On the wrist of a wafer robot, a 2 mm vacuum tube must be joined to a 1.6 mm port in the plate that carries the hand. With the wrist axis as origin and the plate's top as datum, the port is at x = 7, y = -20 mm, and the 2 mm thick plate has countersunk M2 holes at x = 0 and 14 mm, y = -24 mm. The tube arrives along y = -20 mm from the +x side and is pushed over a barbed steel stub, 1.6 mm thick and 10 mm long. A 48 mm disc lies 3.8 mm above the plate, a 32 mm neck stands round the axis, and the plate ends at y = -30 mm. The joint holds 0.8 bar below atmosphere in clean air.

There are only 3.8 mm of height, so the air has to turn a corner inside a very flat block. I make it 3.5 mm high and 22 x 11.5 mm in plan, milled from 303 stainless, which needs no coating that could flake near a wafer.

A 1.2 mm hole rises from the port and meets a 1.65 mm cross hole 1.5 mm above the plate. The stub's shank sits in the cross hole for 4 mm with 0.05 mm of play, which sealant fills. The same sealant closes the joint between block and plate, so there is no room needed for a gasket.

The barbs lie in a rebate, 2.7 mm high, under a 0.8 mm roof, where the tube can be pushed on and is protected from above. Two M2 threads go right through the block, and the screws come from below, so nothing stands up toward the disc. A small step, 2 x 2 mm, runs along the lower front edge.

CAD program (CadQuery, mm):

```python
"""Hand block."""

import cadquery as cq

HAND_BLOCK, HAND_BLOCK_H, VACUUM_PORT, HAND_BLOCK_SCREWS = (-4, 18, -29, -17.5), 3.5, (7, -20), [(0, -24), (14, -24)]
HAND_LIP, NIPPLE_HOLE, NIPPLE_X, NIPPLE_Z = 2, 1.65, 12.5, 1.5
NIPPLE_ROOM = (-22.2, 2.7)

x0, x1, y0, y1 = HAND_BLOCK

block = cq.Workplane("XY", origin=(x0, y0, 0)).box(x1 - x0, y1 - y0, HAND_BLOCK_H, centered=False)
lip = cq.Workplane("XY", origin=(x0, y0, 0)).box(x1 - x0, HAND_LIP, HAND_LIP, centered=False)
nipple_room = (
    cq.Workplane("XY", origin=(NIPPLE_X, NIPPLE_ROOM[0], 0))
    .box(x1 - x0, y1 - y0, NIPPLE_ROOM[1], centered=False)
    .edges("|Z")
    .fillet(1.3)
)
screws = cq.Workplane("XY").pushPoints(HAND_BLOCK_SCREWS).circle(2 / 2).extrude(HAND_BLOCK_H)  # tapped right through
vacuum_port = cq.Workplane("XY").pushPoints([VACUUM_PORT]).circle(1.2 / 2).extrude(NIPPLE_Z)
nipple_hole = (
    cq.Workplane("YZ", origin=(NIPPLE_X, VACUUM_PORT[1], NIPPLE_Z))
    .circle(NIPPLE_HOLE / 2)
    .extrude(-(NIPPLE_X - VACUUM_PORT[0] + 1))
)

result = block.cut(lip).cut(nipple_room).cut(screws).cut(vacuum_port).cut(nipple_hole)
```
